On top of the robot's base, a 224 mm well surrounds the shoulder drive. The arm's neck, 206 mm across at its lower end, turns in the middle of that well, its end face 1 mm above the base's top. We need a part that closes the open gap round the neck against dropped screws and fingers, without touching the neck. The base offers six M4 threads on a 236 mm circle, evenly spaced, and its top is flat out to 262 mm. Two stop posts, 16 mm thick, stand 135 mm from the axis, so stay inside 250 mm. There is no load beyond a hand leaning on it. It is seen and touched, indoors. 300 a year.

A flat ring does this, so it is laser-cut from 3 mm DC01 sheet, tumbled to take the sharp edges off and powder-coated.

The bore is 211 mm. That leaves about 2.5 mm round the turning neck and still covers the well's edge by 6.5 mm all round. The outside is 246 mm, which clears the stop posts by nearly 4 mm.

Six 4.5 mm holes match the base's threads. On the 236 mm circle they lie wholly over solid metal, because the well ends at 224, and they keep 2.7 mm to the ring's outer edge. That is narrow, but the screws only hold the ring down. At 3 mm it is stiff enough for a hand between screws and needs no bend or rim.

The model, in CadQuery:

```python
"""Top ring."""

import cadquery as cq

CLEAR = {3: 3.4, 4: 4.5, 5: 5.5, 6: 6.6, 8: 9, 10: 11}

RING_D, RING_BORE, RING_T = 246, 211, 3
RING_TAPS_PCD, RING_TAPS_COUNT = 236, 6

result = (
    cq.Workplane("XY")
    .circle(RING_D / 2)
    .circle(RING_BORE / 2)
    .extrude(RING_T)
    .cut(
        cq.Workplane("XY")
        .polarArray(RING_TAPS_PCD / 2, 0, 360, RING_TAPS_COUNT)
        .circle(CLEAR[4] / 2)
        .extrude(RING_T)
    )
)
```
